Across the hull of a six-wheeled robot runs a pivot for the wheel arms on both sides. From the centre plane, it is held in 20 mm bores of collars that stand on thin walls 170 mm out and end 203.8 mm out, with a set screw in each; the arms swing on polymer bushes of 20.04 mm bore that reach from 204 to 251 mm and must be kept from sliding off; covers close the room at 258 mm. When a pair of wheels drops off a kerb, 3,000 N act upward 296 mm from the centre, on one side or on both, and water and salt reach the ends; 200 are needed a year.

Bending decides the steel. The wheels' load acts 126 mm outside the wall. A thin wall resists tipping only a little, so the bar may have to take all of 3,000 N x 126 mm = 378 N m, which is 484 MPa at 19.96 mm. Mild steel would yield; quenched and tempered 42CrMo4 keeps a reserve.

I run one bar right through, 511 mm long, instead of two stubs. When both sides land together, their moments cancel inside the bar and the hull's walls carry only the upright load.

Polymer bushes want a smooth, round journal, so the bar is ground centreless to 19.96 mm over its whole length, then zinc plated. Each end has a groove for a standard circlip, starting at 251.2 mm, which leaves the arm 0.5 mm of play in all, counting the 0.1 mm that the 1.2 mm ring has in its 1.3 mm groove. Three millimetres of bar remain outside the groove as its shoulder. The 0.8 mm end chamfers lead it into collars and bushes.

The part in CadQuery (millimetres):

```python
"""Pivot shaft."""

import cadquery as cq

SIDES = (1, -1)
SHAFT_D = 20
SHAFT_HALF = 255.5
CLIP_X = 251.2

SHAFT_R, SHAFT_CHAMFER, CLIP_GROOVE = SHAFT_D / 2 - 0.02, 0.8, (9.5, 1.3)


def make_pivot_shaft():
    shaft = (
        cq.Workplane("XY")
        .circle(SHAFT_R)
        .extrude(SHAFT_HALF, both=True)
        .edges("%CIRCLE and (>Z or <Z)")
        .chamfer(SHAFT_CHAMFER)
    )
    for s in SIDES:
        groove = (
            cq.Workplane("XY", origin=(0, 0, s * CLIP_X))
            .circle(SHAFT_D)
            .circle(CLIP_GROOVE[0])
            .extrude(s * CLIP_GROOVE[1])
        )
        shaft = shaft.cut(groove)
    return shaft


result = make_pivot_shaft()
```
